The wrist of a medical robot swings ±110° about a level axis inside a slot of the forearm. A motor and its looping leads sit in the middle of the wrist and must be covered. All sizes are from the swing axis and the wrist's mid-plane.

- The leads need a clear radius of 84 above the wrist's floor.
- Fixed parts of the forearm start at radius 90, at 66 to the right and at 65 to the left. On the left the reducer of the swing axis, Ø150 and fixed too, reaches in to 52 from the mid-plane.
- The wrist's floor is a disc Ø116, its top 66 below the axis. The motor rises through the middle and needs 90 of width there.
- On the right, a boss face 58 from the mid-plane carries two M4 threads, 40 below the axis and 15 to either side. A Ø42 bearing with a fixed pivot sits on the axis.
- The left side is occupied by the driven arm of the wrist; the cover must slide on from the right.
- Wiped daily, white, 120 a year.

Everything round it turns about one axis, so the cover is a drum on that axis. A radius of 88 with a 3 mm wall gives the leads 85 inside and keeps 2 from the fixed parts. At 124 wide it has 4 mm to the fixed parts on the right and 3 on the left. The screws on the right need button heads, 2.2 high, which leave 1.8.

The left side is open, so the drum slides over motor and leads from the right. The reducer reaches 10 mm into it, and clears the round wall by 10 and the lips by 2. The right wall is 4 thick and lies on the boss face, held by two M4 screws. A 47 hole clears bearing and pivot.

Below, the drum is cut flat 1 mm above the wrist's floor. Two lips, 3 thick, close it inward on both sides and leave 92 between them for the motor. But the floor is round. Lips 92 apart over their whole length would leave a gap of up to 18 by 23 on each side of the right end, between floor, lip and the foot of the boss, which is 28 to either side, and a finger would get through to the moving leads. So each lip runs in to 30 from the middle over the 25 mm next to the right wall, which leaves 2 to the boss. This part ends 33 from the mid-plane: 2 past the floor's edge, and 3 short of the motor, which reaches 30 to the right. Its inner edge is 69 from the axis, so leads that turn within 66, clear of the floor, clear it too.

The load is only its own weight, so printed ABS is enough, and 120 a year pays for no mould. It is printed on its right wall, with the round wall rising straight up. The bare print has ridges that hold dirt, so for daily wiping the outside is sanded smooth and painted white with two-part polyurethane. The paint is about 0.1 thick, which even the gap of 1.8 at the screws can spare.

CAD program (build123d, mm):

```python
"""Wrist cowl. The drum over the wrist's motor and its leads; two lips narrow its opening above the wrist's floor.

Printed in ABS; the outside is sanded smooth and painted white.
"""

from typing import NamedTuple
from build123d import *

PITCH = {3: 0.5, 4: 0.7, 5: 0.8, 6: 1, 8: 1.25, 10: 1.5, 12: 1.75, 16: 2, 20: 2.5}
TAP_DRILL = {3: 2.5, 4: 3.3, 5: 4.2, 6: 5, 8: 6.8, 10: 8.5, 12: 10.2, 20: 17.5}
CLEARANCE = {3: 3.4, 4: 4.5, 5: 5.5, 6: 6.6, 8: 9, 10: 11, 12: 13.5, 16: 17.5, 20: 22}
COUNTERBORE = {4: 9, 5: 11, 6: 11, 8: 15, 10: 20, 12: 22, 20: 36}
LEAD_IN = 0.5
ABOVE = Align.CENTER, Align.CENTER, Align.MIN
CENTRE = ((0, 0),)
SIDE = Plane.ZX  # seen along the pitch axes: spots are (z, x), levels are y


class Holes(NamedTuple):
    """Round features from one level of a plane to another: drill, flat (counterbore), sink (countersunk), ream, bore (seat), tap (blind) or thread (through)."""
    plane: Plane
    spots: tuple
    d: float
    start: float
    end: float
    kind: str = "drill"

    @property
    def way(self):
        return 1 if self.end > self.start else -1

    @property
    def pilot_end(self):
        return self.end + self.way * 2 * PITCH[self.d]


class Pocket(NamedTuple):
    """An outline that is cleared from one level of a plane down to another."""
    plane: Plane
    outline: Sketch
    start: float
    end: float


class Bolts(NamedTuple):
    """Screws whose heads bear at one level, and which enter their threads at another."""
    plane: Plane
    spots: tuple
    size: int
    length: int
    head: float
    face: float
    kind: str = "Screw"
    stud: int = 0  # the way in of a spacer, whose shoulder bears on the face itself

    @property
    def way(self):
        return self.stud or (1 if self.face > self.head else -1)

    def on(self, plane):
        return self._replace(plane=plane)

    def clear(self, end=None):
        return Holes(self.plane, self.spots, CLEARANCE[self.size], self.head, self.face if end is None else end)

    def sunk(self, start):
        return Holes(self.plane, self.spots, COUNTERBORE[self.size], start, self.head, "flat")

    def tapped(self, through=None):
        if through is not None:
            return Holes(self.plane, self.spots, self.size, self.face, through, "thread")
        return Holes(self.plane, self.spots, self.size, self.face, self.head + self.way * (self.length + 1.6 * PITCH[self.size]), "tap")


def patch(a0, a1, b0, b1, r=0):
    """A rectangle between two limits each way, with corners of radius r."""
    with BuildSketch() as outline:
        with Locations(((a0 + a1) / 2, (b0 + b1) / 2)):
            Rectangle(abs(a1 - a0), abs(b1 - b0))
        if r:
            fillet(outline.vertices(), r)
    return outline.sketch


def discs(d, spots=CENTRE):
    with BuildSketch() as outline:
        with Locations(*spots):
            Circle(d / 2)
    return outline.sketch


def rod(plane, d, start, end, spots=CENTRE, end_d=None, mode=Mode.ADD):
    """Cylinders or cones from one level of a plane to another."""
    low, high = (d, end_d or d) if end > start else (end_d or d, d)
    with Locations(plane.offset(min(start, end))), Locations(*spots):
        if low == high:
            Cylinder(low / 2, abs(end - start), align=ABOVE, mode=mode)
        else:
            Cone(low / 2, high / 2, abs(end - start), align=ABOVE, mode=mode)


def drawn(plane, outline, start, end, taper=0):
    """The solids of an outline drawn from one level of a plane to another, narrowing by its draft."""
    faces = [plane.offset(start).location * (face if face.normal_at().Z * (end - start) > 0 else -face) for face in outline.faces()]
    way = plane.z_dir * (end - start)
    return [Solid.extrude_taper(face, way, taper) if taper else Solid.extrude(face, way) for face in faces]


def prism(plane, outline, start, end, taper=0, mode=Mode.ADD):
    add(drawn(plane, outline, start, end, taper), mode=mode)


def machine(*features):
    """Cuts pockets and holes into the part that is being built."""
    for cut in features:
        if isinstance(cut, Pocket):
            prism(*cut, mode=Mode.SUBTRACT)
            continue
        if cut.kind == "sink":
            rod(cut.plane, 2 * cut.d + 1, cut.start - cut.way / 2, cut.start + cut.way * cut.d / 2, cut.spots, cut.d, Mode.SUBTRACT)
        rod(cut.plane, cut.d, cut.start, cut.end, cut.spots, mode=Mode.SUBTRACT)
        if cut.kind == "tap":
            rod(cut.plane, TAP_DRILL[cut.d], cut.end, cut.pilot_end, cut.spots, mode=Mode.SUBTRACT)
        if cut.kind == "bore":
            rod(cut.plane, cut.d + 2 * LEAD_IN, cut.start, cut.start + cut.way * LEAD_IN, cut.spots, cut.d, Mode.SUBTRACT)


def trim(*planes):
    """Keeps what lies in front of each plane."""
    for plane in planes:
        split(bisect_by=plane, keep=Keep.TOP)


def limit(way, level):
    """A plane that keeps what lies beyond a level, along one axis or against it."""
    return Plane(Vector(*map(abs, way)) * level, z_dir=way)


BEARING_D = 42
YOKE_Y, YOKE_FLOOR = -58, -66
COWL_R, COWL_W, COWL_WALL = 88, 62, 3
COWL_LIP_X, COWL_LIP_L = 30, 25  # next to the right wall the lips run further in, to shut the corners that the round floor leaves open
COWL_SCREWS = Bolts(SIDE, ((-40, -15), (-40, 15)), 4, 12, -COWL_W, YOKE_Y, "Button screw")

foot = YOKE_FLOOR + 1
with BuildPart() as cowl:
    rod(SIDE, 2 * COWL_R, -COWL_W, COWL_W)
    prism(SIDE, (discs(2 * (COWL_R - COWL_WALL)) & patch(foot + COWL_WALL, 100, -100, 100)) + patch(-100, 0, -COWL_LIP_X, COWL_LIP_X), YOKE_Y, COWL_W, mode=Mode.SUBTRACT)
    prism(SIDE, patch(-100, 0, -46, 46), YOKE_Y + COWL_LIP_L, COWL_W, mode=Mode.SUBTRACT)
    trim(limit((0, 0, 1), foot))
    rod(SIDE, BEARING_D + 5, -COWL_W, YOKE_Y, mode=Mode.SUBTRACT)
    machine(COWL_SCREWS.clear())

result = cowl.part
```
